The cable room in a robot's base is open at the bottom and closed by a steel plate. This part seals the joint against dust and splashed water (IP54). The cables inside are greased.

- The casting's sealing face is flat, from 312 to 352 mm in diameter, at the top of a round recess.
- The plate is 350 mm across and 4 mm thick. Eighteen M4 screws hold it, evenly spaced on a 334 mm circle, the first at 10°.
- A plastic sheet, 322.6 mm across and 1 mm thick, lies on the plate. Its rim is clamped under the casting and sets the closed gap at 1 mm.
- The plate comes off for cable repairs.
- 400 a year.

The gap is fixed at 1 mm, so the thickness sets the squeeze. A 1.2 mm sheet is pressed by 0.2 mm, or 17 %, and the plastic rim prevents more. NBR stands up to the cables' grease.

The ring must lie outside the 322.6 mm sheet. An inside diameter of 323 mm leaves 0.2 mm all round. The outside is 345 mm, which keeps the rubber 2.5 mm inside the plate's edge. That gives a band 11 mm wide, centred on the screw circle. The eighteen 4.5 mm holes leave 3.25 mm of rubber on each side, so the seal is unbroken inside and outside the screws.

A flat ring with round holes needs only a steel-rule die, which cuts outline and holes in one stroke.

CAD program (OpenSCAD, mm):

```openscad
// Bottom gasket, as cut. z = 0 is the floor under the base, and the casting's sealing face is at z = 10, on top of the ring.

$fn = 96;

CLEARANCE = 4.5;  // M4, ISO 273
GASKET_SHEET = 1.2;  // a gasket as cut
BOTTOM_RECESS = 10;
BOTTOM_SCREWS = [334, 18, 10];  // pitch circle, count, first angle
BOTTOM_GASKET = [323, 345];

start = BOTTOM_RECESS - GASKET_SHEET;
thick = GASKET_SHEET;

module ring(diameter, count, first = 0) {
    for (k = [0 : count - 1])
        rotate(first + 360 * k / count)
            translate([diameter / 2, 0])
                children();
}

translate([0, 0, start])
    linear_extrude(height = thick)
        difference() {
            circle(d = BOTTOM_GASKET[1], $fn = 360);
            circle(d = BOTTOM_GASKET[0], $fn = 360);
            ring(BOTTOM_SCREWS[0], BOTTOM_SCREWS[1], BOTTOM_SCREWS[2])
                circle(d = CLEARANCE);
        }
```
